An oil damper in a prosthetic shin rocks on this pin by about 12 degrees as the knee bends, and pushes on it with up to 7.6 kN. Distances are from the shin's middle plane, alike on both sides. The damper's two bronze bushes, for a 10 mm pin, reach from 4.5 to 11 mm. The aluminium frame's bosses, reamed to 10 mm in line, reach from 11.15 to 26.5 mm. From each side comes an M6 screw whose head seats on the boss at 26.5 mm; under the head it has a plain 9.8 mm pilot, 3 mm long, and then an 8 mm threaded end. The screws should leave the bosses free of side play. The place is greased once and then closed. 300 pins a year are needed.

The bushes bear about 58 MPa (7.6 kN over 2 x 6.5 x 10 mm) while rocking, so the pin needs a hard, smooth surface over a tough core. It is turned from 16MnCr5, case-hardened where the bushes run, and ground to 9.99 mm.

One pin passes through both bosses. With half the load on each side and 3.4 mm from the bush's middle to the boss, bending is 12.9 N m, or 132 MPa.

The length settles the side play. At 46.94 mm, each end stands 0.03 mm short of its screw's pilot when the head first touches. Tightening draws each boss in by that much, and then the screw seats on the pin and cannot squeeze the bosses further. The M6 threads are 9.5 mm deep, so the screws do not bottom. Tapered ends help the pin through the bushes.

The part in CadQuery (millimetres):

```python
"""Pivot pin."""

import cadquery as cq

POINT = 0.3  # height of a drill's point, in diameters

PIVOT_HEAD_X = 26.5
PIN_D = 10
PILOT = 3
PIVOT_THREAD = 8
PIVOT_NIP = 0.03  # each screw's head draws its boss in so far before the screw seats on the pin
PIVOT_HALF, PIVOT_R = PIVOT_HEAD_X - PILOT - PIVOT_NIP, PIN_D / 2 - 0.005  # one hardened pin through both bosses, which are reamed in line

# M6 tapped hole in each end
d, pitch = 6, 1
depth = PIVOT_THREAD + 1.5
sink = 6.6  # diameter of a 90 degree countersink or lead-in
core = d - pitch
pilot_depth = depth + 2 * pitch


def axle(r, half):
    return [(0, -half), (r - 0.6, -half), (r, 1 - half), (r, half - 1), (r - 0.6, half), (0, half)]


pin = cq.Workplane("XZ").polyline(axle(PIVOT_R, PIVOT_HALF)).close().revolve(360, (0, 0), (0, 1))

hole = (
    cq.Workplane("XZ", origin=(0, 0, PIVOT_HALF))
    .polyline([
        (0, 0),
        (sink / 2, 0),
        (d / 2, -(sink - d) / 2),
        (d / 2, -depth),
        (core / 2, -depth),
        (core / 2, -pilot_depth),
        (0, -pilot_depth - POINT * core),
    ])
    .close()
    .revolve(360, (0, 0), (0, 1))
)

result = pin.cut(hole).cut(hole.mirror("XY"))
```
